Please design the fixed axle of a cam roller. It sits in an iron lever whose two cheeks have faces 35.4 mm apart inside and 51 mm apart outside, with holes of 20.000 to 20.013 mm. The hardened steel roller is 35 mm wide, has a 20.13 mm bore and turns directly on the axle.

The cam pushes the roller upward with up to 16.4 kN. Oil comes down a 3.5 mm drilling in one cheek, 21.5 mm from mid-width, and must reach the roller's bore on the unloaded side, with some left there for the next start.

The axle mustn't turn or creep sideways, from -30 °C with a dry bore to 120 °C. Operators will fit it either end first and may set its angle up to 40 degrees out; they need to see that angle afterwards. 24,000 a year.

The roller's steel bore needs a softer partner, so the pin is phosphor bronze, turned from drawn bar. Pressure in the bore is 16.4 kN / (20 × 34 mm) = 24 MPa.

A press fit alone holds it. At 20.04 mm, ground to h5, it is 0.018 to 0.040 mm tight. The narrow band matters because bronze shrinks more than iron in the cold. A dry start drags with about 0.2 × 16.4 kN × 10 mm = 33 N m, and the grip at -30 °C must be tested against that.

The cam loads the underside, so a trough 4 mm wide and 27 mm long lies on top and holds oil. A slot 2.5 mm deep crosses the pin at each inlet and still meets the feed when the pin is turned 40°. Radial and slanted 2.5 mm holes join slot and trough. Both ends are alike, and a dot on each marks the cam side.

The part in FreeCAD (millimetres):

```python
"""Injector pin."""

from math import radians, sqrt, tan
import FreeCAD as App
import Part
from FreeCAD import Vector

HEAD_W, PIN_D, PIN_PRESS, FEED_Y = 51, 20, 0.04, 21.5
PIN_OIL_D, TROUGH_W, PIN_LEAD, MARK_DEPTH = 2.5, 4, 0.5, 0.5
INLET_W, INLET_DEPTH, INLET_FILLET = 3, 2.5, 0.5


def drilling(at, along, d, depth):
    """What a twist drill takes out, from its approach to its point."""
    at, along = Vector(*at), Vector(*along).normalize()
    shank = Part.makeCylinder(d / 2, depth + 1, at - along, along)
    point = Part.makeCone(d / 2, 0, d / 2 / tan(radians(59)), at + along * depth, along)
    return shank.fuse(point)


trough_end = FEED_Y - PIN_D / 2


def pin_holes():
    """At both ends, so that either may go in first: the inlet, the slanted hole from the trough, and a dot that faces the cam."""
    r = PIN_D / 2
    return [hole for end in (1, -1) for hole in (((r, 0, end * FEED_Y), (-1, 0, 0), PIN_OIL_D, r + 1),
                                                 ((r, 0, end * trough_end), (-1, 0, end), PIN_OIL_D, round(r * sqrt(2))),
                                                 ((-r / 2, 0, end * HEAD_W / 2), (0, 0, -end), PIN_OIL_D, MARK_DEPTH))]


pin_r = (PIN_D + PIN_PRESS) / 2
profile = Part.makePolygon([
    Vector(0, 0, -HEAD_W / 2),
    Vector(pin_r - PIN_LEAD / 2, 0, -HEAD_W / 2),
    Vector(pin_r, 0, -HEAD_W / 2 + PIN_LEAD),
    Vector(pin_r, 0, HEAD_W / 2 - PIN_LEAD),
    Vector(pin_r - PIN_LEAD / 2, 0, HEAD_W / 2),
    Vector(0, 0, HEAD_W / 2),
    Vector(0, 0, -HEAD_W / 2),
])
body = Part.Face(profile).revolve(Vector(0, 0, 0), Vector(0, 0, 1), 360)

# Oil trough, on the side away from the load
trough_r = TROUGH_W / 2
trough_axis = Vector(PIN_D / 2, 0, 0)
top, bottom = Vector(PIN_D / 2, 0, trough_end), Vector(PIN_D / 2, 0, -trough_end)
trough = Part.makeCylinder(trough_r, 2 * trough_end, bottom, Vector(0, 0, 1)).multiFuse([
    Part.makeSphere(trough_r, top, Vector(0, 0, 1), 0, 90, 360),
    Part.makeSphere(trough_r, bottom, Vector(0, 0, 1), -90, 0, 360),
]).removeSplitter()
body = body.cut(trough)

# A slot across each inlet takes the cheek's feed even if the pin is turned by 40 degrees
for z in (-FEED_Y, FEED_Y):
    inlet = Part.makeBox(2 * INLET_DEPTH, 2 * PIN_D, INLET_W,
                         Vector(PIN_D / 2 - INLET_DEPTH, -PIN_D, z - INLET_W / 2))
    long_edges = [e for e in inlet.Edges if e.BoundBox.YLength > PIN_D]
    body = body.cut(inlet.makeFillet(INLET_FILLET, long_edges))

for hole in pin_holes():
    body = body.cut(drilling(*hole))

result = body.removeSplitter()
Part.show(result)
```
